Three places in a robot arm need a holder that ties its cable harness down. Each has a flat cast face that can be tapped 15 mm deep. In two of them the harness is 48 mm thick and crosses with its near side 48 mm off the face. In the third it is about 24 mm thick and runs through an opening beside the face, so the holder must reach into that opening. One design should serve all three, 900 pieces a year. The ties are up to 7.6 mm wide. Reckon with a pull of 100 N, about the whole harness's weight, and with constant small movements.

An angle of sheet steel does all three jobs, because its wall can point away from the face or, with the foot turned over, down into the opening. It is laser-cut from 2.5 mm S235 and bent once, so it needs no tool of its own.

The wall is 48 mm high, so a crossing harness rests against its edge. Three 8 mm holes at 20 mm spacing, 32 mm up, take the ties: the middle one for the thick harness, two neighbours for the thin one along the wall. Both rims of the top edge and of the three holes are rounded to 1 mm while the sheet is still flat: left square from the laser, under constant small movements they would chafe the ties, and the cables' jackets down to live cores.

The foot is 38 mm long and 62 wide, with two M6 screws 24 mm apart that keep it from turning. A pull of 100 N at the edge bends the foot with 4,800 N mm at the screw holes, where 48.8 mm of width is left: 94 MPa, well under the steel's 235.

The model, in CadQuery:

```python
"""Cable bracket."""

import cadquery as cq

CLEAR = {3: 3.4, 4: 4.5, 5: 5.5, 6: 6.6, 8: 9, 10: 11, 12: 13.5, 16: 17.5}

CLAMP_SCREWS = [(0, -12), (0, 12)]
RIM_R = 1  # where cables and ties rub; rounded before the sheet is bent

thick, foot, high, wide = 2.5, 38, 48, 62
wall_holes = [(y, 32, 8) for y in (-20, 0, 20)]  # (y, z, across)

bracket = (
    cq.Workplane("XZ")
    .moveTo(-foot, 0)
    .lineTo(-2 * thick, 0)
    .tangentArcPoint((0, 2 * thick), relative=False)
    .lineTo(0, high)
    .lineTo(-thick, high)
    .lineTo(-thick, 2 * thick)
    .tangentArcPoint((-2 * thick, thick), relative=False)
    .lineTo(-foot, thick)
    .close()
    .extrude(wide / 2, both=True)
)

bracket = (
    bracket.copyWorkplane(cq.Workplane("XY", origin=(-26, 0, thick)))
    .pushPoints(CLAMP_SCREWS)
    .hole(CLEAR[6], thick)
)
for y, z, d in wall_holes:
    bracket = bracket.cut(cq.Workplane("YZ").center(y, z).circle(d / 2).extrude(-thick))

# both rims of the wall's top edge and of its holes; the bend's arcs and the screw holes lie lower
bracket = (
    bracket.edges("(|Y and >Z) or %CIRCLE")
    .filter(lambda edge: edge.Center().z > 2 * thick)
    .fillet(RIM_R)
)

result = bracket
```
